Crankshaft of a belt-driven water pump, 300 rpm, 300 a year. Positions run along its axis from midway between the bearings.

- Bearings: oiled grey iron, 10 mm bore, 15 mm long, centred at -25 and +25.
- Crank disc: brass, plain 8 mm bore, 9 mm deep, opening at -32.6. Its hub face must stop there. Any angle will do.
- Pulley: 10 mm bore from +32.6 to +57.5, with a radial M4 screw at +42. It must slide on by hand, be adjusted for end float and come off again.
- Torque 0.48 N m from pulley to disc.
- Side loads: 40 N at +52 from the belt, 60 N at -47 from the crank.
- Indoors, with oil and occasional water drops.

Bending is mild. The crank's 60 N acts 14.4 mm from the disc's seat, giving about 20 MPa at the root of a knurled 8 mm spigot. C45 bar, turned and ground, is ample.

The spigot is 8.5 mm long, half a millimetre short of the bore's bottom, so the hub seats on the shoulder. Its first 5.5 mm is a plain 8.015 mm pilot that centres the disc. The 8.08 mm knurl behind it bites into the brass and carries the torque at any angle.

The journals are 9.96 mm for 0.04 mm of running play. The pulley seat is 9.99 mm, close but still a hand fit. A flat 0.6 mm deep gives the M4 screw a positive hold. It is 8 mm long, so the pulley can move along the shaft while the end float is set. Chamfers of 0.5 mm lead both ends into their bores.

CAD program (FreeCAD, mm):

```python
"""Shaft, from the spigot's free end at z = 0 toward the pulley; midway between the bearings is z = 41.1."""

import FreeCAD as App
import Part
from FreeCAD import Vector

PLAY = 0.04  # running fits, off the shaft
EDGE, END = 0.3, 0.5  # chamfers of turned edges and of bar ends
SHAFT_D = 10
HEAD_X = 25
HEAD_L = 15
FLOAT, PULLEY_PLAY = 0.2, 0.01  # end float of the shaft, and its play in the pulley
HUB_X = HEAD_X + HEAD_L / 2 + FLOAT / 2
SPIGOT_D = 8
SPIGOT_L = 8.5
PILOT_L, PILOT_TIGHT, KNURL_TIGHT = 5.5, 0.015, 0.08  # a plain pilot centres the disc, and a knurl behind it carries the torque
PULLEY_X = 46.5
PULLEY_W = 11
PULLEY_SCREW_X = 42
FLAT_R, FLAT_L = 4.4, 8
FLAT_AT, PULLEY_AT = SPIGOT_L + HUB_X + PULLEY_SCREW_X, SPIGOT_L + 2 * HUB_X + END
SHAFT_L = HUB_X + SPIGOT_L + PULLEY_X + PULLEY_W
KNURL_N, KNURL_T = 40, 0.25


def knurl(d, height):
    """The grooves of a knurl, from z = 0."""
    r = d / 2
    corners = [Vector(r + KNURL_T, 0, 0), Vector(r, KNURL_T, 0), Vector(r - KNURL_T, 0, 0), Vector(r, -KNURL_T, 0)]
    groove = Part.Face(Part.makePolygon(corners + corners[:1])).extrude(Vector(0, 0, height))
    return Part.makeCompound([groove.rotated(Vector(0, 0, 0), Vector(0, 0, 1), i * 360 / KNURL_N) for i in range(KNURL_N)])


pilot, knurled = (SPIGOT_D + PILOT_TIGHT) / 2, (SPIGOT_D + KNURL_TIGHT) / 2
journal, seat = (SHAFT_D - PLAY) / 2, (SHAFT_D - PULLEY_PLAY) / 2
profile = [(0, 0), (pilot - END, 0), (pilot, END), (pilot, PILOT_L - EDGE), (knurled, PILOT_L), (knurled, SPIGOT_L), (journal, SPIGOT_L),
           (journal, PULLEY_AT), (seat, PULLEY_AT), (seat, SHAFT_L - END), (seat - END, SHAFT_L), (0, SHAFT_L), (0, 0)]
shaft = Part.Face(Part.makePolygon([Vector(x, 0, z) for x, z in profile])).revolve(Vector(0, 0, 0), Vector(0, 0, 1), 360)
shaft = shaft.cut(knurl(2 * knurled, SPIGOT_L - PILOT_L).translated(Vector(0, 0, PILOT_L)))
flat = Part.makeBox(SHAFT_D, SHAFT_D, FLAT_L, Vector(FLAT_R, -SHAFT_D / 2, FLAT_AT - FLAT_L / 2))

result = shaft.cut(flat).removeSplitter()
Part.show(result)
```
